A bench screwdriver rides on an upright steel column. This piece holds the column upright on a flat steel base plate. Heights are from the plate's top, on the column's axis.

- Column: 30 mm ground shaft that stands on the plate itself. It must come out again for service, unmarked.
- Plate: four M8 screws come up through it on a 78 mm circle, 90 degrees apart, and stand 13 mm proud.
- Load: 54 N·m of tilting, in any direction.
- The column bends above this piece, so its free length should be short. The parts that slide on it come down to 290 mm.
- Room: 120 mm across, 250 mm high.
- Need: 200 a year, with under 1,000 euro of tooling.

The shape is a flange with a tall barrel, which would waste most of a solid bar. A sand casting in A356 needs only a cheap pattern, and the seats are then machined.

The barrel is 168 mm high, which shortens the free column. It is 56 mm across. Only the height from 94 to 167 mm is bored to 30 mm; below that the bore opens to 40 mm, so there is less to finish closely. At that hollow section 54 N·m gives 54,000 / 12,750 = 4 MPa.

The flange is 100 mm across and 16 mm thick. The screws engage 13 mm, 1.6 diameters, which suits aluminium. A 6 mm fillet joins flange and barrel.

For clamping, a 2 mm slit opens one side at the top and an M6 screw closes it. The screw sits 32 mm from the axis, close to the barrel, so the lugs bend little. The slit runs out in the curve of its 100 mm saw.

CAD program (build123d, mm):

```python
"""Foot."""

import math
from build123d import *

EDGE_BREAK = 0.5  # the chamfer round the top and on the flange's rim
COLUMN_D = 30
FOOT_D, FOOT_H, FOOT_SEAT = 56, 168, 70
FOOT_FLANGE_D, FOOT_FLANGE_T, FOOT_BLEND, FOOT_ROOM_D, FOOT_BOLT_R = 100, 16, 6, 40, 39
FOOT_LUG_X, FOOT_LUG_W, FOOT_LUG_H, FOOT_PINCH_X, FOOT_YAW = 46, 22, 22, 32, 30
SLIT, SLIT_SAW_D, FOOT_SLIT_DEEP = 2, 100, 30
CLEAR = {2: 2.4, 2.5: 2.9, 3: 3.4, 4: 4.5, 5: 5.5, 6: 6.6, 8: 9}
UP = (Align.CENTER, Align.CENTER, Align.MIN)
DOWN = (Align.CENTER, Align.CENTER, Align.MAX)


def polar(r, *angles):
    return [(r * math.cos(math.radians(a)), r * math.sin(math.radians(a))) for a in angles]


def facing(at, way, x_dir=None):
    """A place whose +z points that way."""
    return Location(Plane(origin=at, x_dir=x_dir, z_dir=way))


def turned(outside, inside=None):
    """The half section between two (diameter, z) contours."""
    inside = inside or [(0, outside[0][1]), (0, outside[-1][1])]
    with BuildSketch(Plane.XZ) as section:
        Polygon(*[(d / 2, z) for d, z in outside + inside[::-1]], align=None)
    return section.sketch


FOOT_BOLTS, BASE_BOLTS = (polar(FOOT_BOLT_R, *range(45 + turn, 405, 90)) for turn in (0, FOOT_YAW))
FOOT_ROOM = [(FOOT_ROOM_D, 0), (FOOT_ROOM_D, FOOT_H - FOOT_SEAT - 14), (COLUMN_D, FOOT_H - FOOT_SEAT - 4), (COLUMN_D, FOOT_H - 1), (COLUMN_D + 2, FOOT_H)]
FOOT_PINCH_Z = FOOT_H - FOOT_LUG_H / 2
FOOT_SAW_Z = FOOT_H - FOOT_SLIT_DEEP
FOOT_SAW_X = COLUMN_D / 2 - 3 + SLIT_SAW_D / 2

with BuildPart() as foot:
    Cylinder(FOOT_FLANGE_D / 2, FOOT_FLANGE_T, align=UP)
    Cylinder(FOOT_D / 2, FOOT_H, align=UP)
    fillet(foot.edges().filter_by(GeomType.CIRCLE).filter_by_position(Axis.Z, 1, FOOT_FLANGE_T + 1).sort_by(SortBy.RADIUS)[0], FOOT_BLEND)
    with Locations((FOOT_LUG_X / 2, 0, FOOT_H)):
        Box(FOOT_LUG_X, FOOT_LUG_W, FOOT_LUG_H, align=DOWN)
    chamfer(foot.edges().group_by(Axis.Z)[-1] + foot.edges().filter_by(GeomType.CIRCLE).group_by(SortBy.RADIUS)[-1], EDGE_BREAK)
    revolve(turned(FOOT_ROOM), mode=Mode.SUBTRACT)
    with BuildSketch(Plane.XZ):  # the slit runs out as its saw does
        with Locations((FOOT_SAW_X, FOOT_SAW_Z + FOOT_H / 2)):
            SlotCenterToCenter(FOOT_H, SLIT_SAW_D, rotation=90)
    extrude(amount=SLIT / 2, both=True, mode=Mode.SUBTRACT)
    with Locations(facing((FOOT_PINCH_X, 0, FOOT_PINCH_Z), (0, -1, 0))):
        Hole(6 / 2)
        Cylinder(CLEAR[6] / 2, FOOT_LUG_W, align=UP, mode=Mode.SUBTRACT)
    with Locations(*FOOT_BOLTS):
        Cylinder(8 / 2, FOOT_FLANGE_T + FOOT_BLEND, align=UP, mode=Mode.SUBTRACT)

result = foot.part
```
